- The slow wheel of a door drive's last gear stage, ratio 3.33, running in oil.
- Datum: the circlip behind the wheel; distances run forward along its shaft.
- Shaft: ground seat of 24.04 mm. A key 8 x 7 x 32 stands 3 mm out of it, its middle at 18.5 mm.
- A spacer's face lies at 37 mm; the wheel fills the length between it and the circlip.
- Mating pinion: 15 teeth, normal module 1.25, 20°, right-hand helix of 14.7°, profile shift +0.4, 30 mm wide, its middle at 13 mm. Centre distance 42 mm.
- From 27.5 mm forward, a bearing boss comes to 20.3 mm from the wheel's axis.
- Torque: 74 N·m rated, 148 peak, both ways.
- The shop cannot grind tooth flanks after hardening.

A ratio of 3.33 on 15 teeth gives 50. They are left-handed, with a shift of -0.4 that cancels the pinion's and keeps the 42 mm centres.

At peak torque the teeth carry 148/0.0323 = 4.6 kN, so the wheel is case-hardened 16MnCr5: turned, broached, hobbed, hardened, ground on its seats, then ground on its flanks by an outside gear grinder, as the shop can't. The finished teeth are 0.08 mm thin, which leaves backlash for the oil and for scatter of the centre distance.

At rated torque the flanks bear 970 MPa, and 1250 at the end where the countershaft's slope loads them most; hardened flanks left as hobbed endure about 0.85 x 1500 = 1275. Nothing would remain for the error that hardening adds along the teeth. Grinding takes that error off and lifts the limit to about 1500, which is 1.2 times the 1250. For it the hob leaves 0.1 mm on each flank, and the case is hardened 0.1 mm deeper. The grinder also gives the flanks a crown of 0.01 mm, which draws the load in from the ends of the teeth. The crown is too slight to model, so it is written into the grinder's order.

The pinion's flanks bear the same pressure, and left as hobbed they would hold the stage to 1275. Its designer is asked to have them ground after hardening too, with the same 0.1 mm left on each by the hob. They need no crown, as the wheel has it.

The face is 26 mm wide. It stays 2 mm inside the pinion at each end and stops 1.5 mm before the bearing boss. Beyond that only a hub goes on to the spacer. At 38 mm across it passes the boss by 1.3 mm and leaves 3.7 mm of steel over the keyway.

The 24 mm bore is a press fit of 0.04 mm. The key alone would see 12.3 kN/(24 x 3) = 171 MPa at peak, and the press fit shares that load.

CAD program (build123d, mm):

```python
"""Output wheel."""

import math
from build123d import *

OUT_Z = 80  # output axis
MID_Z = 122  # countershaft
LEAD_IN = 0.5  # chamfer of seats, spigots and shaft steps
KEY_8 = (8, 7, 32, 4, 3.3)
SECOND_M, SECOND_PINION, SECOND_WHEEL, SECOND_CENTRES, SECOND_SHIFT = 1.25, 15, 50, MID_Z - OUT_Z, 0.4
PRESSURE_ANGLE, BACKLASH = 20, 0.08
SECOND_HELIX = math.degrees(math.acos(SECOND_M * (SECOND_PINION + SECOND_WHEEL) / (2 * SECOND_CENTRES)))
OUTPUT_GEAR = (SECOND_M, SECOND_WHEEL, -SECOND_SHIFT, -SECOND_HELIX, 26)


def pitch_d(gear):
    return gear[0] * gear[1] / math.cos(math.radians(gear[3]))


def tip_d(gear):
    return pitch_d(gear) + 2 * gear[0] * (1 + gear[2])


OUT_WHEEL_BORE, OUT_WHEEL_HUB, OUT_WHEEL_L = 24, 38, 37
FROM_START = (Align.MIN, Align.CENTER)


def level(z):
    return Plane.XY.offset(z)


def revolved(points):
    """A solid of revolution about z from (diameter, level) points."""
    with BuildPart() as solid:
        with BuildSketch(Plane.XZ):
            with BuildLine():
                Polyline(*[(d / 2, z) for d, z in points], close=True)
            make_face()
        revolve(axis=Axis.Z)
    return solid.part


def ring(outer, inner, start, end):
    return revolved([(inner, start), (outer, start), (outer, end), (inner, end)])


def keyway(key, bore, start, end):
    """The room of a hub's keyway, on its +x side."""
    with BuildPart() as room:
        with BuildSketch(level(start)):
            Rectangle(bore / 2 + key[4], key[0], align=FROM_START)
        extrude(amount=end - start)
    return room.part


def tooth_outline(gear, play=-BACKLASH):
    """The cross-section of an involute gear, with a tooth on +x."""
    module, teeth, shift, helix, _ = gear
    normal = math.radians(PRESSURE_ANGLE)
    across = math.atan(math.tan(normal) / math.cos(math.radians(helix)))
    pitch, tip = pitch_d(gear) / 2, tip_d(gear) / 2 + max(play, 0)
    base, root = pitch * math.cos(across), pitch - module * (1.25 - shift) + 3 * max(play, 0)

    def half_tooth(r):
        angle = math.acos(min(base / r, 1))
        return (math.pi / 2 + 2 * shift * math.tan(normal)) / teeth + play / (2 * pitch) + math.tan(across) - across - math.tan(angle) + angle

    start = root + 0.35 * module
    flank = [(root, half_tooth(start) + 0.15 * module / root)] + [(r, half_tooth(r)) for r in (start + (tip - start) * k / 4 for k in range(5))]
    with BuildSketch() as section:
        with BuildLine():
            for k in range(teeth):
                def at(r, a, k=k):
                    return r * math.cos(a + 2 * math.pi * k / teeth), r * math.sin(a + 2 * math.pi * k / teeth)
                Spline(*[at(r, -a) for r, a in flank])
                ThreePointArc(at(tip, -flank[-1][1]), at(tip, 0), at(*flank[-1]))
                Spline(*[at(r, a) for r, a in flank[::-1]])
                ThreePointArc(at(*flank[0]), at(root, math.pi / teeth), at(root, 2 * math.pi / teeth - flank[0][1]))
        make_face()
    return section.sketch


def lead(gear):
    """How far a tooth's helix runs in one turn."""
    return math.pi * pitch_d(gear) / math.tan(math.radians(gear[3]))


def toothed(gear, start):
    """A gear's teeth over its face width, from level start up; at that level a tooth lies on +x."""
    section = tooth_outline(gear).face().moved(Location((0, 0, start)))
    if not gear[3]:
        return Solid.extrude(section, (0, 0, gear[4]))
    return Solid.extrude_linear_with_rotation(section, (0, 0, start), (0, 0, gear[4]), 360 * gear[4] / lead(gear))


# The flanks are the finished ones: hobbed with 0.1 left on each, hardened, then ground with a crown of 0.01, which isn't modelled
gear = OUTPUT_GEAR
start = 0
hub_d = OUT_WHEEL_HUB
hub_end = OUT_WHEEL_L
bore = OUT_WHEEL_BORE
key = KEY_8

with BuildPart() as part:
    add(toothed(gear, start))
    add(ring(hub_d, bore - 1, 0, hub_end))
    low, high = min(0, hub_end), max(0, hub_end)
    add(revolved([(0, low), (bore + 2 * LEAD_IN, low), (bore, low + LEAD_IN), (bore, high - LEAD_IN), (bore + 2 * LEAD_IN, high), (0, high)]), mode=Mode.SUBTRACT)
    add(keyway(key, bore, low, high), mode=Mode.SUBTRACT)

result = part.part
```
